- Draws a face seal 1/4 gland against the customer's male fitting, 9/16-18 UNF.
- 6,000 a year, two per valve.
- Datum: the nut's open mouth. When tight, the gland's bead lies 12.7 mm inside it and the back of the gland's collar 17.5 mm inside.
- Gland: collar 12.65 mm, head 11.4 mm, neck 8.9 mm. The nut goes on from the neck end before welding and then stays captive.
- Spanner: 19.05 mm across flats.
- Slid back on one port, its rear face passes a leaning neighbour that stands 10.4 mm from the nut's axis. At 2.6 mm further forward the neighbour is 11.9 mm away.
- Each joint is helium tested from outside at the bead.
- Steel fittings, worked at up to 120 °C and baked at 200 °C, opened and remade in service.

Steel on steel, hot and remade, tends to gall, so the nut is 316 with a silvered thread. It is turned from 19.05 mm hexagon bar, which supplies the flats.

The back wall is 3.1 mm long with a 9.1 mm bore. It slides on the 8.9 mm neck but stops at the 12.65 mm collar, which is what makes it captive. That wall behind the 17.5 mm depth gives a total length of 20.6 mm. In front, the 12.9 mm thread core lets the collar through.

Hexagon corners would reach 11 mm from the axis and strike the neighbour at the rear. The last 2.6 mm is therefore turned to 18.5 mm diameter, a radius of 9.25, and the corners elsewhere are trimmed to 21.6 mm.

A 2.3 mm hole is drilled right across, 13.1 mm from the mouth. That is beside the bead, so helium reaches the gasket directly.

CAD program (OpenSCAD, mm):

```openscad
// Female nut, standing on its back face at z = 0. The open mouth, the brief's datum, is at z = FEMALE_L.

$fn = 96;

EDGE = 0.3;  // broken edges
LEAD = 0.7;  // length of the bevels at both ends of the hexagon's corners
HEAD_L = 4.8;
FEMALE_AF = 19.05;
FEMALE_L = 20.6;
FEMALE_BACK_BORE = 9.1;
MOUTH_TO_BEAD = 12.7;
FEMALE_THREAD = 14.29;
FEMALE_CORE = 12.9;
FEMALE_THREAD_L = 10;
FEMALE_D = 21.6;
FEMALE_BACK_D = 18.5;
FEMALE_BACK_L = 2.6;
TEST_D = 2.3;
TEST_Z = 7.5;
FEMALE_WALL = FEMALE_L - MOUTH_TO_BEAD - HEAD_L;
eps = 0.01;

// The turned shape, with its stepped bore.
module turned() {
    rotate_extrude()
        polygon([
            // outside, from the back to the mouth
            [FEMALE_BACK_D / 2 - EDGE, 0],
            [FEMALE_BACK_D / 2, EDGE],
            [FEMALE_BACK_D / 2, FEMALE_BACK_L],
            [FEMALE_D / 2, FEMALE_BACK_L + LEAD],
            [FEMALE_D / 2, FEMALE_L - LEAD],
            [FEMALE_BACK_D / 2, FEMALE_L],
            // bore, from the mouth to the back
            [FEMALE_THREAD / 2 + EDGE, FEMALE_L],
            [FEMALE_THREAD / 2, FEMALE_L - EDGE],
            [FEMALE_THREAD / 2, FEMALE_L - FEMALE_THREAD_L],
            [FEMALE_CORE / 2, FEMALE_L - FEMALE_THREAD_L],
            [FEMALE_CORE / 2, FEMALE_WALL],
            [FEMALE_BACK_BORE / 2, FEMALE_WALL],
            [FEMALE_BACK_BORE / 2, EDGE],
            [FEMALE_BACK_BORE / 2 + EDGE, 0]
        ]);
}

module hexagon(af) {
    circle(r = af / 2 / cos(30), $fn = 6);
}

difference() {
    intersection() {
        turned();
        translate([0, 0, -eps])
            linear_extrude(FEMALE_L + 2 * eps)
                hexagon(FEMALE_AF);
    }
    // test hole, through both walls
    translate([0, 0, TEST_Z])
        rotate([90, 0, 0])
            cylinder(d = TEST_D, h = FEMALE_D + 2, center = true);
}
```
